In the nose of a delivery drone, a forward camera and a downward range finder share one support on the frame plate. Heights are from the plate's top, and depths from the face that both units bolt against, which stands over the plate's front edge. The camera (28 x 28 mm, 18 g) is centred 62.5 up with M3 threads at x ±8, 68.5 up; the range finder (28 mm wide, 22 high, 12 g) is centred 22.5 up with threads at x ±8, 17.5 up. Their leads leave backward near the centre line, about 55 and 27 up. The plate offers 3.4 mm holes at x ±8, 12 behind the face, reached from below only, and another unit stands 18 behind it. The rotors shake the frame at 46 and 92 Hz, and the picture must stay steady. Twenty a year, in damp salt air.

Two light units on one upright face need no more than a bent angle, so I cut it by laser from 2.5 mm 5052-H32, which bends well at an inside radius of 2.5 mm and stands salt air. It is 28 mm wide, like the units, and 76 mm high.

The thickness follows from the shaking. Even if the upright were only 14 mm wide all the way up, its stiffness at the camera would be 3 x 70,000 x 18 / 62.5³ = 15 N/mm. With the camera and part of the bracket's own mass, about 21 g, that gives some 135 Hz, above the 92 Hz of the passing blades. The plate under it will take a little off that.

A window 14 x 40 mm lets both leads straight through and leaves 7 mm on each side. The foot is 17 mm deep and clears the unit behind. It carries clinch nuts, because the screws can only come from under the plate.

CAD program (OpenSCAD, mm):

```openscad
// Camera bracket.

$fn = 96;

CLEAR_M3 = 3.4;
CLINCH_HOLE = 4.2;  // M3 clinch nuts and standoffs
PLATE_GAP = 59;
DECK = PLATE_GAP / 2;  // height over the plate's top from which CAMERA_Z and RANGER_SCREW_Z are measured
BRACKET_T = 2.5;  // bent brackets
BRACKET_R = 2.5;
CAMERA_Z = 33;
CAMERA_W = 28;
CAMERA_H = 76;
CAMERA_FOOT = 17;
CAMERA_PITCH = 16;
CAMERA_SCREW = 12;
RANGER_SCREW_Z = -12;

eps = 0.01;

function arc(centre, r, from, to, steps = $fn / 4) =
    [for (i = [0:steps]) let (a = from + (to - from) * i / steps) centre + r * [cos(a), sin(a)]];

module angle_section(foot, height) {
    bend = [1, 1] * (BRACKET_R + BRACKET_T);
    polygon(concat(
        [[foot, 0], [foot, BRACKET_T]],
        arc(bend, BRACKET_R, 270, 180),
        [[BRACKET_T, height], [0, height]],
        arc(bend, BRACKET_R + BRACKET_T, 180, 270)
    ));
}

module rounded_rectangle(width, height, r) {
    offset(r = r)
        square([width - 2 * r, height - 2 * r], center = true);
}

// A bent angle: the foot lies on z = 0 and runs to +y, the upright stands on y = 0.
// The window is [centre height, width, height].
module make_angle(width, foot, height, nuts, holes, window) {
    difference() {
        rotate([90, 0, 90])
            linear_extrude(width, center = true)
                angle_section(foot, height);

        for (p = nuts)
            translate([p[0], p[1], -eps])
                cylinder(d = CLINCH_HOLE, h = BRACKET_T + 2 * eps);

        translate([0, BRACKET_T + eps, 0])
            rotate([90, 0, 0])
                linear_extrude(BRACKET_T + 2 * eps) {
                    for (p = holes)
                        translate(p)
                            circle(d = CLEAR_M3);
                    translate([0, window[0]])
                        rounded_rectangle(window[1], window[2], 2);
                }
    }
}

make_angle(
    width = CAMERA_W,
    foot = CAMERA_FOOT,
    height = CAMERA_H,
    nuts = [for (way = [-1, 1]) [way * CAMERA_PITCH / 2, CAMERA_SCREW]],
    holes = [for (way = [-1, 1], z = [CAMERA_Z + 6, RANGER_SCREW_Z]) [way * CAMERA_PITCH / 2, z + DECK]],
    window = [CAMERA_Z + DECK - 20, 14, 40]
);
```
